Two blocks anchor the belt of a telescopic lift. Design the plate that presses the belt onto a block.
- Belt: AT10, 100 wide, with a 2 mm back and teeth 2.5 high, 5 wide at the tip, with 25 degree flanks.
- Block: 124 wide and 160 long. The belt's back lies on it between two lands 4.5 high and 101.5 apart.
- Six M6 screws come through the block, 56 mm either side of the middle, at the centre and 60 mm above and below it. They reach 9 mm past the lands.
- The plate moves along a channel 128 wide, whose floor is 16.5 mm from the belt's back.
- Pull: 2.5 kN at peak acceleration, 5.7 kN in an emergency stop. In one of the two places the belt's ends meet at the middle, so each end has only half the length.
- 50 a year.

Friction alone can't be trusted on a lift, so the plate has teeth that mate with the belt's. Sixteen gaps at 10 mm pitch fill its 160 mm. Where the belt's ends meet, eight teeth hold each end: 2.5 kN / 8 = 313 N per tooth, or about 0.7 kN in an emergency stop.

The plate is S235, 124 × 160 × 12, sawn from flat bar. The toothed field is 100 wide, and the strips beside it are milled 2.5 lower. These strips land on the block before the belt is crushed, so the screws can be fully tightened without judging the squeeze.

Under the strips 9.5 mm of steel remains, tapped M6 right through, and the screws' 9 mm stays inside it. With no nuts or heads on this side, the plate keeps 2.5 mm from the channel's floor and 2 mm from each wall. It is blackened.

The model, in CadQuery:

```python
"""Belt clamp. Its teeth mate with sixteen of the belt's: AT10, 50 degrees. y = 0 is their top."""

import math
import cadquery as cq


def spaced(count, length, start=0):
    """The middles of count equal parts of a length."""
    return [start + (i + 0.5) * length / count for i in range(count)]


BELT_W, BELT_T, BELT_BACK, BELT_PITCH, BELT_TIP, BELT_FLANK = 100, 4.5, 2, 10, 5, 25  # AT10
BLOCK_W = 124
BLOCK_H = 16 * BELT_PITCH
CLAMP_T = 12
CLAMP_SCREWS = [(x, z) for x in (-56, 56) for z in (-60, 0, 60)]

BELT_TOOTH = BELT_T - BELT_BACK
BELT_ROOT = BELT_TIP + 2 * BELT_TOOTH * math.tan(math.radians(BELT_FLANK))
CLAMP_GAPS = spaced(BLOCK_H // BELT_PITCH, BLOCK_H, -BLOCK_H / 2)

# The toothed section, from the back of the clamp to the tops of its teeth
profile = [(-CLAMP_T, -BLOCK_H / 2), (0, -BLOCK_H / 2)]
for z in CLAMP_GAPS:
    profile += [
        (0, z - BELT_ROOT / 2),
        (-BELT_TOOTH, z - BELT_TIP / 2),
        (-BELT_TOOTH, z + BELT_TIP / 2),
        (0, z + BELT_ROOT / 2),
    ]
profile += [(0, BLOCK_H / 2), (-CLAMP_T, BLOCK_H / 2)]
teeth = cq.Workplane("YZ").polyline(profile).close().extrude(BELT_W / 2, both=True)

screws = cq.Workplane("XZ").pushPoints(CLAMP_SCREWS).circle(6 / 2).extrude(CLAMP_T)

clamp = (
    cq.Workplane("XZ", origin=(0, -BELT_TOOTH, 0))
    .rect(BLOCK_W, BLOCK_H)
    .extrude(CLAMP_T - BELT_TOOTH)
    .union(teeth)
    .cut(screws)
)

result = clamp
```
